A robot hand tilts on a knuckle that is held between two cheeks. This part is the hinge's axle, and must slide out by hand when the hand is taken off its arm.

Positions are measured along the axle from its middle.

- Knuckle: 8 mm bore, to 15.95 mm on each side.
- Cheeks: 8 mm bores, from 16 to 23.8 mm on each side. There a 1 mm washer lies on each cheek.
- An M5 × 12 screw of stainless steel enters from each end through its washer. The two screws must draw the cheeks against the knuckle.
- Load: 2.4 kN across the axle at each gap between knuckle and cheek, in an emergency stop.
- Indoor use, and often taken apart.
- Ten a year.

The screws can clamp the cheeks only if the axle never touches the washers. I make it 46.6 mm long, so it ends 0.5 mm short of each.

It is 7.98 mm in diameter, ground, which leaves 0.02 mm in the 8 mm bores: little play, but it still slides. Each end tapers by 0.3 mm in radius over 0.8 mm, to find the next bore.

Both ends are tapped M5, 14 mm deep. The screws reach 10.5 mm into the thread and can't bottom. A 4.2 mm bore runs right through, so one drilling serves both threads.

The threads pass the loaded gaps, where the section is a ring of 7.98 by 5 mm, or 30 mm². 2.4 kN then gives 79 MPa in shear. The screws' pull of about 4 kN adds 132 MPa of tension. Together that makes 190 MPa. The load also bends the axle, for each cheek bears on it over 6.5 mm, up to the taper: 2.4 kN at half that length is 7.8 N m, or 185 MPa in the ring. With the screws' pull that makes 317 MPa at the outside, where the shear is nil. This takes cold-drawn stainless 303, which yields at about 400 MPa; annealed bar would give way. It also turns well and doesn't rust in handling. Stainless screws can gall in its threads, so they get PTFE paste. The piece is sawn from bar, turned and tapped from both ends, then ground.

The part in CadQuery (millimetres):

```python
"""Pivot sleeve."""

import cadquery as cq

BARREL_W = 31.9
KNUCKLE_PLAY = 0.1
CHEEK_T = 14
PIVOT_D, PIVOT_SHORT, PIVOT_THREAD, SLIP = 8, 0.5, 14, 0.02  # the sleeve ends short of both washers, and slides out through either cheek; M5
HEAD_POCKET_L = 6.2


def turned(outline, bore=0):
    """The half section of a turned piece."""
    points = [(bore / 2, outline[0][1]), *outline, (bore / 2, outline[-1][1])]
    return cq.Workplane("XZ").polyline(points).close()


CHEEK_IN = (BARREL_W + KNUCKLE_PLAY) / 2
PIVOT_L = 2 * (CHEEK_IN + CHEEK_T - HEAD_POCKET_L - PIVOT_SHORT)
PIVOT_R = (PIVOT_D - SLIP) / 2
PIVOT_SLEEVE = [(PIVOT_R - 0.3, -PIVOT_L / 2), (PIVOT_R, 0.8 - PIVOT_L / 2), (PIVOT_R, PIVOT_L / 2 - 0.8), (PIVOT_R - 0.3, PIVOT_L / 2)]

sleeve = (
    turned(PIVOT_SLEEVE, 4.2)
    .revolve(360, (0, 0), (0, 1))
    .faces(">Z").workplane(origin=(0, 0, 0)).hole(5, PIVOT_THREAD)
    .faces("<Z").workplane(origin=(0, 0, 0)).hole(5, PIVOT_THREAD)
)

result = sleeve
```
